On a robot's face, short slanting lines show the mood: two brows and two lip corners, each turned 20° either way by a micro servo. All four use the same piece, so eight are needed a year. It fits a spline 4.8 mm across and 3 mm long with an M2 thread in its end, and should read as a line about 40 mm long, centred on the axis. The servo's collar ends 3 mm behind the spline's tip. Its peak torque is 0.18 N m, if someone holds the line still; use is indoors. The head's front shell, with a dyed lens before each eye, closes over the face.

To read as a line and still hold a hub, the bar is 40 mm long and tapers from 8 mm wide in the middle to 4 mm at its round ends. It is 2 mm thick and the same both ways round, so one shape makes left and right, brow and lip. The front shell hides the lip corners, though: seen from straight ahead, even a tip turned up 20° stays about 3 mm below the lens's clear opening. It hides most of the brows too: of a level one, halfway through its lift, only a strip less than 2 mm high shows under the opening's upper edge. The shell must be left off whenever the face is to be read.

The hub is 10 mm across and 4.5 mm long. It runs through the bar to the front face, where it shows as a disc that stands out 1 mm on either side. The spline enters 2.5 mm, and the bar's own 2 mm lies under the M2 screw's head. The hub stops 0.5 mm short of the servo's collar. Its bore is plain and 4.5 mm across, so that the spline presses its teeth about 0.15 mm into the nylon all round. At 4.8 mm, the spline's own size over its teeth, they would have nothing to bite and the hub could slip. At the peak torque the teeth push with 0.18 / 0.0024 = 75 N. The nylon between them, about half of the way round, has π x 4.8 x 2.5 / 2 = 19 mm² to shear, so it carries 4 MPa, where PA12 bears over 20.

PA12 powder printing suits eight small pieces a year. If a tip is held 18 mm out, the servo presses with 0.18 / 0.018 = 10 N, and the bar bends at about 8 MPa beside the hub.

The model, in build123d:

```python
"""Face bar."""

import functools
import math
from types import SimpleNamespace as Sizes
from build123d import *

CLEAR = {2: 2.4, 2.5: 2.9, 3: 3.4, 4: 4.5, 5: 5.5, 6: 6.6, 8: 9}
MICRO = Sizes(length=22.8, width=12.2, axis=6.1, up=6.8, down=15.9, ears=32.3, ear_t=2.5, holes=27.8, collar=4, spline=4.8, spline_h=3)
HUB_D = 10
HUB_T = 4.5
BITE = 0.15  # how deep the spline presses its teeth into the hub's plain bore
route_cards = {}  # for each piece: its turned profile, its shape before drilling, its holes and its threads


def piece(make):
    """Builds a piece once and keeps its route card."""
    built = {}

    @functools.wraps(make)
    def once(*sizes):
        global _card
        if repr(sizes) not in built:
            _card = Sizes(profile=None, blank=None, holes=[], threads=[])
            built[repr(sizes)] = part = make(*sizes)
            route_cards[id(part)] = _card
        return built[repr(sizes)]

    return once


def polar(r, degrees):
    return r * math.cos(math.radians(degrees)), r * math.sin(math.radians(degrees))


def joined(runs):
    """The face inside runs of one point, two (a line) or three (an arc), joined by lines."""
    edges = []
    for run, following in zip(runs, runs[1:] + runs[:1]):
        if len(run) > 1:
            edges.append(Edge.make_three_point_arc(*run) if len(run) == 3 else Edge.make_line(*run))
        if (run[-1] - following[0]).length > 1e-6:
            edges.append(Edge.make_line(run[-1], following[0]))
    return Face(Wire(edges))


def belt(*circles):
    """The outline of a belt laid anticlockwise round circles (u, v, r)."""
    lie = [math.atan2(b[1] - a[1], b[0] - a[0]) - math.acos((a[2] - b[2]) / math.dist(a[:2], b[:2]))
           for a, b in zip(circles, circles[1:] + circles[:1])]
    runs = []
    for k, (u, v, r) in enumerate(circles):
        wrap = (lie[k] - lie[k - 1]) % math.tau
        runs.append([Vector(u, v) + Vector(*polar(r, math.degrees(lie[k - 1] + wrap * t))) for t in ((0, 0.5, 1) if r else (0,))])
    return joined(runs)


def pad(axis, outlines, start, end, mode=Mode.ADD):
    """Extrudes outlines along "x" (drawn in y, z), "y" (in x, z) or "z" (in x, y)."""
    low, high = sorted((start, end))
    plane = {"x": Plane.YZ.offset(low), "y": Plane.XZ.offset(-high), "z": Plane.XY.offset(low)}[axis]
    with BuildSketch(plane) as sketch:
        add(outlines)
    extrude(sketch.sketch, high - low, dir=plane.z_dir, mode=mode)


MICRO_TOP = MICRO.up + MICRO.collar + MICRO.spline_h
HUB_TOP = MICRO_TOP + 2


def servo_hub(place):
    """A hub that goes on a micro servo's spline."""
    with Locations(place * Pos(0, 0, HUB_TOP - HUB_T / 2)):
        Cylinder(HUB_D / 2, HUB_T)
        Cylinder(CLEAR[2] / 2, 2 * HUB_T, mode=Mode.SUBTRACT)
    with Locations(place * Pos(0, 0, MICRO_TOP - 2)):
        Cylinder(MICRO.spline / 2 - BITE, 4, mode=Mode.SUBTRACT)


@piece
def make_face_bar():
    """A brow or a lip corner. z runs forward along the servo's shaft, from the underside of the servo's ears; the spline's tip is at 13.8."""
    with BuildPart() as bar:
        pad("z", belt((0, -18, 2), (0, 0, 4), (0, 18, 2), (0, 0, 4)), HUB_TOP - 2, HUB_TOP)
        servo_hub(Location())
    return bar.part


result = make_face_bar()
```
